The aiming swivel of a water monitor turns slowly, must stay where it is left, and delivers 32 Nm, 64 at its peak. Its stainless worm has module 2, one right-hand start and a 24 mm pitch diameter, and lies 60 mm from the swivel's axis. The wheel sits on a 60 mm shaft with a key 5 mm wide that stands up to 32 mm from the axis, between two bearings whose inner rings are 17 mm apart; the worm's axis lies 9 mm from the first ring. The housing round it has a 104 mm bore and is packed with grease. Eighty wheels a year, from a shop that hobs only plain rims.

Centre distance and worm fix the pitch diameter: 2 × 60 - 24 = 96 mm, so 48 teeth of module 2. The tips come to 100 mm and clear the housing by 2 mm.

Against a stainless worm the wheel is phosphor bronze, which slides on it without seizing and beds in. The rim is plain, as the shop can't hob a throat. Contact therefore starts narrow, which slow, occasional turning allows. The teeth are slanted by the worm's lead angle of 4.8 degrees.

The toothed rim is 12 mm wide, centred on the worm. At the peak it takes 64 / 0.048 = 1,330 N. If one tooth took all of that, it would shear at 1,330 / (12 × 3) = 37 MPa.

A 70 mm hub, 17 mm long, fills the space between the inner rings, so the wheel needs no fixing along the shaft. The bore is 60.1 mm, and the broached keyway reaches 32.3 mm, just clear of the key.

The model, in CadQuery:

```python
"""Worm wheel. z runs along the swivel's axis: the hub meets the first ring at z = 11, and the worm's axis lies at z = 20."""

import math
import cadquery as cq

SWIVEL_BEARING, SWIVEL_BEARING_ZS = (60, 78, 10), (1, 28)  # 61812
MODULE, WHEEL_TEETH, WORM_D, WORM_Z, WHEEL_W = 2, 48, 24, 20, 12
LEAD, LEAD_ANGLE = math.pi * MODULE, math.degrees(math.atan(MODULE / WORM_D))


def polar(r, angle):
    return (r * math.cos(math.radians(angle)), r * math.sin(math.radians(angle)))


SPIGOT_KEY = (5, 5, 15, 19.5)
WHEEL_ZS, WHEEL_KEYWAY, BACKLASH = (SWIVEL_BEARING_ZS[0] + SWIVEL_BEARING[2], SWIVEL_BEARING_ZS[1]), 32.3, 0.15
WHEEL_R = MODULE * WHEEL_TEETH / 2
WHEEL_BORE = [(30.5, WHEEL_ZS[1]), (30.05, WHEEL_ZS[1] - 0.5), (30.05, WHEEL_ZS[0])]
WHEEL_PROFILE = [(35, WHEEL_ZS[0]), (35, WORM_Z - WHEEL_W / 2), (WHEEL_R + MODULE, WORM_Z - WHEEL_W / 2), (WHEEL_R + MODULE, WORM_Z + WHEEL_W / 2), (35, WORM_Z + WHEEL_W / 2), (35, WHEEL_ZS[1]), *WHEEL_BORE]


def involute_teeth():
    """The worm wheel's outline, with a tooth on +x."""
    base, tip, root = WHEEL_R * math.cos(math.radians(20)), WHEEL_R + MODULE, WHEEL_R - 1.25 * MODULE

    def half_angle(r):
        involute = lambda a: math.tan(a) - a
        return math.degrees((LEAD / 2 - BACKLASH) / (2 * WHEEL_R) + involute(math.radians(20)) - involute(math.acos(base / r)))

    step = 360 / WHEEL_TEETH
    teeth = cq.Workplane("XY").moveTo(*polar(root, -half_angle(root)))
    for k in range(WHEEL_TEETH):
        up = [polar(r, k * step - half_angle(r)) for r in (root, WHEEL_R, tip)]
        down = [polar(r, k * step + half_angle(r)) for r in (tip, WHEEL_R, root)]
        teeth = (
            teeth.threePointArc(up[1], up[2])
            .lineTo(*down[0])
            .threePointArc(down[1], down[2])
            .lineTo(*polar(root, (k + 1) * step - half_angle(root)))
        )
    return teeth.close()


def make_worm_wheel():
    twist = math.degrees(WHEEL_W / 2 * math.tan(math.radians(LEAD_ANGLE)) / WHEEL_R)
    height = WHEEL_ZS[1] - WHEEL_ZS[0]
    outlines = [
        involute_teeth().rotate((0, 0, 0), (0, 0, 1), s * twist).translate((0, 0, WORM_Z + s * WHEEL_W / 2)).val()
        for s in (-1, 1)
    ]
    teeth = cq.Workplane(obj=cq.Solid.makeLoft(outlines, True))
    hub = cq.Workplane("XY", origin=(0, 0, WHEEL_ZS[0])).circle(WHEEL_PROFILE[0][0]).extrude(height)
    bore = (
        cq.Workplane("XZ")
        .polyline([*WHEEL_BORE, (0, WHEEL_ZS[0]), (0, WHEEL_ZS[1])])
        .close()
        .revolve(360, (0, 0, 0), (0, 1, 0))
    )
    keyway = cq.Workplane("XY", origin=(0, 0, WHEEL_ZS[0])).box(
        WHEEL_KEYWAY, SPIGOT_KEY[0], height, centered=(False, True, False)
    )
    return teeth.union(hub).cut(bore).cut(keyway)


result = make_worm_wheel()
```
